This is the middle bone of a robot finger or thumb, 1,000 a year, used indoors and without grease. Measure from its root hinge, y to the palm and z to the tip. A 3 mm pin, 0.015 to 0.02 mm over size at its seat, is pressed in there, and the part turns 95° between bush flanges 10 mm apart; in the thumb it turns 85°, and 4 mm spacers fill a wider fork. A finger's fork ends in a round of 6.5 mm radius about the hinge. A 2 mm dowel at y −4, z −3.5 takes the drive: in a finger from a 3 mm link in the mid-plane, in the thumb from two links centred at x ±7.25, with up to 1.6 N m about the hinge. At z 26 the next segment, 9.8 mm wide, bends 88° on a 3 mm pin with a 4 mm head, in two flanged bushes of 4 and 5 mm outside diameter with 0.5 mm flanges. A link 3 mm thick crosses the part in its mid-plane, from y 3.9, z −2.6 to y −4, z 22.5. Its first end turns on a 2 mm pin fixed right across the fork that holds the part, in the thumb at y 4.5, z −2.4. A flexible circuit 1.1 mm wide coils round both hinges at 2.6 mm radius, centred 3.1 to 4.3 mm to one side. A 15 mm wide cover lies at y 6.5, on M1.6 screws at x ±5.8, z 11.6.

The part has to be a tongue at one end and a fork at the other, with a link and a circuit passing through. I mill it from 7075, 15 mm wide.

The tongue is 9.8 mm wide, which leaves 0.1 mm beside each bush flange. The fork is 11 mm inside, with 2 mm cheeks. Its bush seats differ, 4 and 5 mm, so that the headed pin enters from one side.

A 3.2 mm slot, open to the palm, clears the 3 mm link and leaves a 1.1 mm back wall. On one side of the tongue a lane runs round a drum of 2.3 mm radius, so the circuit touches neither pin nor link.

At the thumb's full bend, 85°, the drive's lever is 3.8 mm, so the dowel sees 1.6 / 0.0038 = 420 N. The two eyes offer 2 × 3.3 × 2 = 13.2 mm², or 32 MPa on average. The thumb's links push 4 mm outside the middle of each eye. If the eye took that whole moment, 210 × 4 = 840 N mm, its edge would see 32 + 6 × 840 / (3.3² × 2) = 263 MPa, still well below the 500 MPa or so at which 7075-T6 yields. The shoulders are hollowed to 6.8 mm radius round the root hinge, to clear a neighbour rounded to 6.5 mm. The link's fixed end sits in the segment before, so a 2 mm cross hole in this fork's cheeks, at y 3.9, z 23.4, would take no pin, and I leave it out.

The part in FreeCAD (millimetres):

```python
"""Middle segment."""

import math

import FreeCAD as App
import Part
from FreeCAD import Vector

THREAD_PITCH = {1.6: 0.35, 2: 0.4, 2.5: 0.45, 3: 0.5}
TIGHT = 0.01
END_PLAY = 0.1  # beside each bush's flange in a hinge
CUTTER_R = 1.6
BUSH_WALL = 0.5
PIN_D = 3
PIN_HEAD = 4
DOWEL_D = 2
DOWEL_BORE = DOWEL_D - TIGHT
MIDDLE_L = 26
HALF_W, BACK, BACK_R = 7.5, -8.5, 3
FRONT = 6.5
SEAM = 0.45
FORK = 5.5
SLOT = 1.6
TONGUE = FORK - BUSH_WALL - END_PLAY
SLOT_FLOOR, FORK_DEPTH = -7.4, 7.6
HUB_R, RELIEF_R, RELIEF_Z, SHOULDER_R, TONGUE_BACK = 3.2, 6.8, 7.4, 1.2, -7.1
LEVER, EYE_R = (-4, -3.5), 1.9  # where a link pushes a segment
FLEX_BAY = 4.3
FLEX_BAY_Z = 9
LANE_X, LANE_R, DRUM_R = 2.4, 3.5, 2.3  # the flexible circuit's own lane round each hinge: a web keeps it from the links, a drum from the pin
COVER_SCREW_X = 5.8
MIDDLE_COVER = (8.5, 18.4, (11.6,))
X = Vector(1, 0, 0)
Y = Vector(0, 1, 0)


def polar(r, degrees):
    return r * math.cos(math.radians(degrees)), r * math.sin(math.radians(degrees))


def chain(*circles):
    """The face inside tangents round circles (u, v, r), anticlockwise. No r: a corner; r < 0: a hollow."""
    circles = [(*c, 0)[:3] for c in circles]
    normals = []
    for (u0, v0, r0), (u1, v1, r1) in zip(circles, circles[1:] + circles[:1]):
        cosine = round((r0 - r1) / math.hypot(u1 - u0, v1 - v0), 12)
        normals.append(math.atan2(v1 - v0, u1 - u0) - math.acos(max(-1, min(1, cosine))))
    on = lambda c, a: Vector(c[0] + c[2] * math.cos(a), c[1] + c[2] * math.sin(a), 0)
    edges = []
    for k, c in enumerate(circles):
        a, b, ahead = normals[k - 1], normals[k], circles[(k + 1) % len(circles)]
        if c[2]:
            turn = (b - a) % math.tau if c[2] > 0 else -((a - b) % math.tau)
            edges.append(Part.Arc(on(c, a), on(c, a + turn / 2), on(c, b)).toShape())
        if (on(c, b) - on(ahead, b)).Length > 1e-5:
            edges.append(Part.LineSegment(on(c, b), on(ahead, b)).toShape())
    return Part.Face(Part.Wire(edges))


def corners(*points):
    """A polygon, anticlockwise, whose corners (u, v, r) are rounded by r."""
    circles = []
    for k, (u, v, r) in enumerate((*p, 0)[:3] for p in points):
        centre = Vector(u, v, 0)
        a, b = ((Vector(q[0], q[1], 0) - centre).normalize() for q in (points[k - 1], points[(k + 1) % len(points)]))
        if r:
            centre = centre + (a + b).normalize() * (r / math.sin(a.getAngle(b) / 2))
        circles.append((centre.x, centre.y, math.copysign(r, b.cross(a).z)))
    return chain(*circles)


def patch(u0, u1, v0, v1, r=0):
    return corners((u0, v0, r), (u1, v0, r), (u1, v1, r), (u0, v1, r))


def side(sketch, length, x=0):
    """A sketch in (y, z) at x, extruded toward +x."""
    place = App.Placement(Vector(x, 0, 0), App.Rotation(Vector(1, 1, 1), 120))
    return sketch.transformed(place.toMatrix()).extrude(X * length)


def front(sketch, length, y=0):
    """A sketch in (x, z) at y, extruded toward the back of the hand."""
    place = App.Placement(Vector(0, y, 0), App.Rotation(X, 90))
    return sketch.transformed(place.toMatrix()).extrude(Y * -length)


def hole(d, start, axis, depth, lead_in=0):
    cutters = [Part.makeCylinder(d / 2, depth, start, axis)]
    if lead_in:
        r = d / 2 + lead_in
        cutters.append(Part.makeCone(r, 0.3, r - 0.3, start, axis))
    return cutters


def tapped(size, start, axis, depth):
    """A blind thread, drilled two pitches deeper."""
    pitch = THREAD_PITCH[size]
    return hole(size, start, axis, depth) + hole(size - pitch, start, axis, depth + 2 * pitch)


def finger_section():
    return corners((-HALF_W, BACK, BACK_R), (HALF_W, BACK, BACK_R), (HALF_W, 12), (-HALF_W, 12))


def shoulder(hub, r, z=0):
    """Centre of a round of radius r that stands on the level z and touches a hinge's hub from the back."""
    return -math.sqrt((hub + r) ** 2 - (z + r) ** 2), z + r


def fork_end(length):
    y, z = shoulder(FRONT, CUTTER_R)
    return [(0, length, FRONT), (y, length + z, -CUTTER_R), (BACK, length)]


def bush_seat(bore):
    return bore + 2 * BUSH_WALL


def fork(length):
    """The fork in which the next segment turns: pocket, open end and the bushes' seats."""
    cutters = [
        front(patch(-FORK, FORK, length - FORK_DEPTH, length + 12, 2.1), 12 - SLOT_FLOOR, 12),
        front(patch(-FORK, FORK, length, length + 12), 24, 12),
    ]
    for way, bore in ((1, PIN_D), (-1, PIN_HEAD)):
        cutters += hole(bush_seat(bore), Vector(way * HALF_W, 0, length), X * -way, HALF_W)
    return cutters


def tongue_outline(*body):
    return chain((TONGUE_BACK, SEAM), (*LEVER, EYE_R), (0, 0, HUB_R), *body, (BACK, 9), (BACK, SEAM))


def tongue_holes():
    return (hole(PIN_D, Vector(-TONGUE, 0, 0), X, 2 * TONGUE, 0.15)
            + hole(DOWEL_BORE, Vector(-TONGUE, *LEVER), X, 2 * TONGUE, 0.2))


def flex_lane(top):
    """In the tongue's side away from the pin's head: round the drum, past the lever's eye, and on along a ledge."""
    eye = EYE_R - 0.1
    lane = chain((LEVER[0] + eye, -8), (8, -8), (8, 6), (-LANE_R, 6), (0, 0, LANE_R), (*LEVER, -eye))
    drum = Part.makeCylinder(DRUM_R, TONGUE - LANE_X, Vector(LANE_X, 0, 0), X)
    return [
        side(lane, TONGUE - LANE_X, LANE_X).cut(drum),
        front(patch(-SLOT, TONGUE, HUB_R + 0.2, top, SLOT - 0.05), 12 + LANE_R, 12),
    ]


def cover_screws(cover):
    return [(way * COVER_SCREW_X, z) for z in cover[2] for way in (-1, 1)]


def threads_for(cover):
    cutters = []
    for x, z in cover_screws(cover):
        cutters += tapped(1.6, Vector(x, FRONT, z), Y * -1, 3.6)
    return cutters


body = side(chain((BACK, SEAM), (*shoulder(RELIEF_R, SHOULDER_R, SEAM), SHOULDER_R), (0, 0, -RELIEF_R), (FRONT, RELIEF_Z), *fork_end(MIDDLE_L)), 2 * HALF_W, -HALF_W)
notch = (*polar((HUB_R + RELIEF_R) / 2, 60), (HUB_R - RELIEF_R) / 2)  # the pin at the link's fixed end swings in here
tongue = side(tongue_outline(notch, (FRONT, RELIEF_Z), (FRONT, 9)), 2 * TONGUE, -TONGUE)
finger = finger_section().translated(Vector(0, 0, -10)).extrude(Vector(0, 0, MIDDLE_L + 20))
part = body.fuse(tongue).removeSplitter().common(finger)

cutters = [
    front(patch(-SLOT, SLOT, -10, MIDDLE_L), 12 - SLOT_FLOOR, 12),
    front(patch(-FLEX_BAY, LANE_X, FLEX_BAY_Z, MIDDLE_L, CUTTER_R), 12 - SLOT_FLOOR, 12),
    front(patch(0, FLEX_BAY, RELIEF_R, MIDDLE_L), 12 + LANE_R, 12),  # the flexible circuit is stuck to this ledge
]
cutters += flex_lane(FLEX_BAY_Z)
cutters += fork(MIDDLE_L)
cutters += threads_for(MIDDLE_COVER)
cutters += tongue_holes()
for cutter in cutters:
    part = part.cut(cutter)

result = part.removeSplitter()
Part.show(result)
```
